This link joins the roll and bend joints of a 220 kg robot and passes 3,500 N m at peak about either axis, with greased gears inside; 600 a year. From the point where the axes cross, the roll reducer's face lies 267 mm behind (twelve M10 on a 132 mm circle, an 8 mm pin on a 130 mm circle, 112 mm pilot), and a bearing cartridge runs forward from there, 111 mm across its flange, which four M5 on a 101 mm circle hold to its seat at 250 mm, then 90 mm across as far as 222 mm, and 76 mm across its body, with a gear 78 mm across at its front end. The bend reducer's face lies 58 mm to one side (ten M10 on a 105 mm circle, a 10 mm pin on a 102 mm circle that takes part of the peak torque, 82 mm pilot); on the other side a gear's two 25 × 42 × 9 bearings start at 35 mm and the yoke's 70 × 90 × 10 bearing at 40 mm, under a seal flush at 58 mm. The yoke's cheeks pass 61 mm to either side, and at ±128° its corner comes within 52 mm of the roll axis, 158 mm behind the crossing.

The piece is a hollow neck between a flange and a round head, with rooms that meet at right angles inside. A cored sand casting in ductile iron gives that in one piece, and 600 a year pays for the pattern.

The yoke shapes the neck. At the end of its swing the corner is 52 mm from the roll axis, so I flatten the neck to 49 mm above and below and leave it 54 mm to each side. With an 82 mm room for the cartridge, the walls are 8 and 13 mm. Bending by 3,500 N m gives 3.5 × 10⁶ × 49 / 3.66 × 10⁶ = 47 MPa, comfortable for this iron.

The head is 132 mm across and 116 mm wide, 3 mm clear of each cheek. The neck freezes before both heavy ends, so head and flange each need their own riser. Seats and faces are then milled from three sides. O-ring grooves in both reducer faces keep the grease in.

The part in CadQuery (millimetres):

```python
"""Wrist body."""

import math
import cadquery as cq

STOCK = 4  # on the machined faces of castings
LEAD = 0.5  # lead-in chamfer of small seats; large ones take twice as much
DRILL_POINT = 0.6  # of 118 degrees: its length beside its radius
SNUG = 0.02  # off the seat of a bearing or dowel
ROOMY = 0.06  # on the diameter of a large milled seat, whose spigot is bought
PORT = 13.157  # pipe thread Rp1/4, ISO 7-1
PITCH = {5: 0.8, 10: 1.5}
TAP_DRILL = {5: 4.2, 10: 8.5}
BEARINGS = {"6905": (25, 42, 9), "6814": (70, 90, 10)}  # ISO 15: bore, outside, width
SEATS = {size: outside - SNUG for size, (_, outside, _) in BEARINGS.items()}
DOWELS = {8: (20, 12), 10: (24, 13)}  # ISO 8734: length, and the depth of the hole that it is pressed into


def spot(axis, u, v, level):
    """A point from its two coordinates across an axis and its level along it."""
    return {"X": (level, u, v), "Y": (u, level, v), "Z": (u, v, level)}[axis]


def polar(radius, angle):
    return radius * math.cos(math.radians(angle)), radius * math.sin(math.radians(angle))


def ring(radius, count, first=0):
    return [polar(radius, first + 360 * k / count) for k in range(count)]


ROLL_FACE = -267
ROLL_CARRIER_R = 77
ROLL_CARRIER_BOLTS = ring(66, 12)
BEND_CARRIER_BOLTS = [polar(52.5, a) for a in range(-135, 136, 30)]
WRIST_BODY = [(0, ROLL_FACE), (102, ROLL_FACE), (102, -238, 3), (87, -236, 3), (85, -201, 4), (70, -199, 4), (66, -160, 60), (54, -118, 60), (54, 0), (0, 0)]
NECK_SIDE = [(-280, -120), (-197, -120), (-197, -72), (-172, -49, 12), (10, -49), (10, 49), (-172, 49, 12), (-197, 72), (-197, 120), (-280, 120)]
WRIST_HEAD_R, WRIST_HALF = 66, 58
HEAD_ROOM_R, HEAD_PILOT_R, NECK_ROOM_R = 43, 41, 41
CARTRIDGE_SEAT = -250
CARTRIDGE_FLANGE_R = 56
CARTRIDGE_PILOT_R = 45
CARTRIDGE_PILOT_TO = -222
CARTRIDGE_BOLTS = ring(50.5, 4, 45)
NECK_PORT_X = -215
BODY_SCALE_PAD = (ROLL_FACE + 2, -240, -108, 18)
TRUNNION_FROM, TRUNNION_RELIEF, MITRE_BOSS = 40, 84, 53  # its bearing slides on it: only the reducer locates the yoke along the axis
BEND_ZERO_AT = polar(58.5, 200)
MITRE_BACK, MITRE_SHOULDER = 30, 35  # measured from the apex
MITRE_HOLE = 38
GROOVE_WIDTH = 3
GROOVE_DEPTH = 2


def outline(workplane, corners):
    """Draws a closed wire through corners (u, v), or (u, v, radius) where one is rounded."""
    points = [cq.Vector(*c[:2]) for c in corners]
    workplane = workplane.moveTo(*corners[0])
    for k in range(1, len(corners)):
        corner = points[k]
        if len(corners[k]) == 2:
            workplane = workplane.lineTo(corner.x, corner.y)
            continue
        radius = corners[k][2]
        back = (points[k - 1] - corner).normalized()
        on = (points[(k + 1) % len(points)] - corner).normalized()
        half = math.acos(back.dot(on)) / 2
        run, rise = radius / math.tan(half), radius / math.sin(half) - radius
        start, middle, end = corner + back * run, corner + (back + on).normalized() * rise, corner + on * run
        workplane = workplane.lineTo(start.x, start.y).threePointArc((middle.x, middle.y), (end.x, end.y))
    return workplane.close()


def turn(axis, profile, centre=(0, 0)):
    """Revolves a profile of (radius, level) corners about an axis through centre."""
    x_dir = cq.Vector(*spot(axis, *polar(1, 101), 0))
    normal = x_dir.cross(cq.Vector(*spot(axis, 0, 0, 1)))
    across = cq.Workplane(cq.Plane(origin=spot(axis, *centre, 0), xDir=x_dir, normal=normal))
    return outline(across, profile).revolve(360, (0, 0), (0, 1))


def bore(axis, steps):
    """A stepped bore: (radius, level) corners, closed along the axis."""
    return turn(axis, [(0, steps[0][1]), *steps, (0, steps[-1][1])])


def holes(axis, level, way, points, d, depth, tapped=False, through=False, seat=None):
    """Like holes from a level along an axis; blind ones end in the drill's point. A seat is a counterbore's diameter and depth."""
    r, core = d / 2, (TAP_DRILL[d] if tapped else d) / 2
    deep = depth + 3 * PITCH[d] if tapped else depth  # how deep the drill's full diameter goes
    profile = [(0, -1)]
    if seat:
        profile += [(seat[0] / 2, -1), (seat[0] / 2, seat[1]), (r, seat[1])]
    else:
        profile += [(r, -1)]
    profile += [(r, depth)]
    if tapped:
        profile += [(core, depth), (core, deep)]
    profile += [(0, deep if through else deep + DRILL_POINT * core)]
    profile = [(u, level + way * v) for u, v in profile]
    return cq.Workplane().newObject([turn(axis, profile, at).val() for at in points])


def zero_pad(x0, x1, y, half):
    """The pad for a zeroing scale on the side of a round casting, drafted both ways from the parting."""
    return (
        cq.Workplane("XY", origin=((x0 + x1) / 2, y + 15, 0))
        .placeSketch(cq.Sketch().rect(x1 - x0, 30).vertices().fillet(4))
        .extrude(half, taper=2)
        .faces(">Z").edges().fillet(2)
        .mirror("XY", union=True)
    )


wrist_skin = (
    turn("X", WRIST_BODY)
    .intersect(outline(cq.Workplane("XZ"), NECK_SIDE).extrude(120, both=True))
    .union(cq.Workplane("XZ").circle(WRIST_HEAD_R).extrude(WRIST_HALF, both=True))
    .union(zero_pad(*BODY_SCALE_PAD))
)

wrist_room = (
    cq.Workplane("YZ", origin=(ROLL_FACE - 8, 0, 0)).circle(NECK_ROOM_R).extrude(-14 - (ROLL_FACE - 8))
    .union(turn("Y", [
        (0, -WRIST_HALF - 8), (HEAD_PILOT_R - STOCK, -WRIST_HALF - 8), (HEAD_PILOT_R - STOCK, -46),
        (HEAD_ROOM_R, -40), (HEAD_ROOM_R, MITRE_BACK + 1, 5), (0, MITRE_BACK + 1),
    ]))
)

body = wrist_skin.cut(wrist_room)

# Face seals of the roll and bend carriers
roll_seal_r, bend_seal_r = ROLL_CARRIER_R - 3, WRIST_HEAD_R - 5
body = body.cut(
    cq.Workplane("YZ", origin=(ROLL_FACE, 0, 0))
    .circle(roll_seal_r + GROOVE_WIDTH / 2).circle(roll_seal_r - GROOVE_WIDTH / 2).extrude(GROOVE_DEPTH)
).cut(
    cq.Workplane("XZ", origin=(0, -WRIST_HALF, 0))
    .circle(bend_seal_r + GROOVE_WIDTH / 2).circle(bend_seal_r - GROOVE_WIDTH / 2).extrude(-GROOVE_DEPTH)
)

# Seats of the cartridge, the bend reducer, the mitre gear's bearings and the trunnion's bearing
flange_r = CARTRIDGE_FLANGE_R + ROOMY / 2
mitre_r = SEATS["6905"] / 2
r = SEATS["6814"] / 2
body = (
    body
    .cut(bore("X", [(flange_r + 1, ROLL_FACE), (flange_r, ROLL_FACE + 1), (flange_r, CARTRIDGE_SEAT)]))
    .cut(bore("X", [(CARTRIDGE_PILOT_R, CARTRIDGE_SEAT), (CARTRIDGE_PILOT_R, CARTRIDGE_PILOT_TO + 1)]))
    .cut(bore("Y", [(HEAD_PILOT_R + LEAD, -WRIST_HALF), (HEAD_PILOT_R, -WRIST_HALF + LEAD), (HEAD_PILOT_R, -40)]))
    .cut(bore("Y", [
        (mitre_r + LEAD, WRIST_HALF), (mitre_r, WRIST_HALF - LEAD), (mitre_r, MITRE_SHOULDER),
        (MITRE_HOLE / 2, MITRE_SHOULDER), (MITRE_HOLE / 2, MITRE_BACK),
    ]))
    .cut(turn("Y", [
        (MITRE_BOSS / 2, WRIST_HALF), (r + LEAD, WRIST_HALF), (r, WRIST_HALF - LEAD), (r, TRUNNION_FROM),
        (TRUNNION_RELIEF / 2, TRUNNION_FROM), (TRUNNION_RELIEF / 2, TRUNNION_FROM - 1), (MITRE_BOSS / 2, TRUNNION_FROM - 1),
    ]))
)

# Bolts, grease ports and ways, dowels and zeroing scales
body = (
    body
    .cut(holes("X", ROLL_FACE, 1, ROLL_CARRIER_BOLTS, 10, 19, tapped=True))
    .cut(holes("X", CARTRIDGE_SEAT, 1, CARTRIDGE_BOLTS, 5, 12, tapped=True))
    .cut(holes("Y", -WRIST_HALF, 1, BEND_CARRIER_BOLTS, 10, 18, tapped=True))
    .cut(holes("Y", 86, -1, [(NECK_PORT_X, 0)], PORT, 47, through=True, seat=(20, 2)))
    .cut(holes("Z", WRIST_HEAD_R, -1, [(0, 0)], PORT, WRIST_HEAD_R - HEAD_ROOM_R + 1, through=True))
    .cut(holes("Y", -WRIST_HALF, 1, [(-50, 0)], 8, WRIST_HALF - NECK_ROOM_R + 1, through=True))
    .cut(holes("X", ROLL_FACE, 1, [polar(65, 15)], 8 - SNUG, DOWELS[8][1]))
    .cut(holes("Y", -WRIST_HALF, 1, [polar(51, 165)], 10 - SNUG, DOWELS[10][1]))
    .cut(holes("Y", BODY_SCALE_PAD[2], 1, [(-252, 0)], 6, 8))
    .cut(holes("Y", WRIST_HALF, -1, [BEND_ZERO_AT], 6, 10))
)

result = body
```
